On the roof of a gel imager, a 3.175 mm acetal ball must be guided and pressed radially into dimples in a 44 mm ring that turns with a selector knob. The ball's path lies 3.5 mm above the roof. At rest the ball's centre is 23.0 mm from the knob's axis, and it backs off 0.6 mm between settings. The spring is 3 mm in outside diameter and 10 mm long when fitted, and its force has to be set at assembly. Above, the 48 mm knob has its underside 7.5 mm over the roof; behind, a column rises 39 mm from the knob's axis; it belongs to the hood, which is fitted after the detent. The roof is 1.21 mm steel, backed by a 6.35 mm aluminium plate. The spring gives up to 5 N; design for 300 pieces a year.

Ball, spring and an adjusting screw lie in one line, and that line sets the length. From the front face there is 0.7 mm to the ball's centre, 1.1 to the spring, 10 of spring and 4 of set screw. This makes 15.8 mm, so the block is 16 mm long and ends just short of the column.

The block is milled from 6061 and anodised black. It is 7 mm high, so it passes 0.5 mm under the knob's rim, and the bore sits at mid-height, 3.5 mm above the roof. The front face stands 0.3 mm off the ring, so the ball stays captive.

One 3.3 mm bore runs right through. It guides ball and spring, and it is also the tapping size for the M4 thread in the last 6 mm, where the set screw adjusts the force. This mouth ends up 0.7 mm from the column, too close for a key, so ball, spring and screw go in and the force is set before the hood is fitted. To adjust it later, the hood must come off.

Two M3 screws, 14 mm apart, go down through the roof into the plate. They straddle the bore with 3.6 mm of metal between, and the 24 mm width leaves 3.3 mm outside them. The upright corners are rounded 1 mm.

The part in OpenSCAD (millimetres):

```openscad
// Detent block. Its top face is at z = 0 and the roof at z = -7; the ring is on the +x side, the column on the -x side.

$fn = 96;

M3_CLEAR = 3.4;
SIDES = [-1, 1];
BLOCK = [16, 24, 7];
BLOCK_PITCH = 14;
CORNER_R = 1;
BORE_D = 3.3;
MOUTH_D = 4;
MOUTH_DEPTH = 6;
eps = 0.01;

module block() {
    difference() {
        translate([0, 0, -BLOCK[2]])
            linear_extrude(BLOCK[2])
                offset(r = CORNER_R)
                    square([BLOCK[0] - 2 * CORNER_R, BLOCK[1] - 2 * CORNER_R], center = true);

        // Screw holes
        for (s = SIDES)
            translate([0, s * BLOCK_PITCH / 2, -BLOCK[2] - eps])
                cylinder(d = M3_CLEAR, h = BLOCK[2] + 2 * eps);

        // Bore along x, wider at its mouth
        translate([-BLOCK[0] / 2 - eps, 0, -BLOCK[2] / 2])
            rotate([0, 90, 0]) {
                cylinder(d = BORE_D, h = BLOCK[0] + 2 * eps);
                cylinder(d = MOUTH_D, h = MOUTH_DEPTH + eps);
            }
    }
}

block();
```
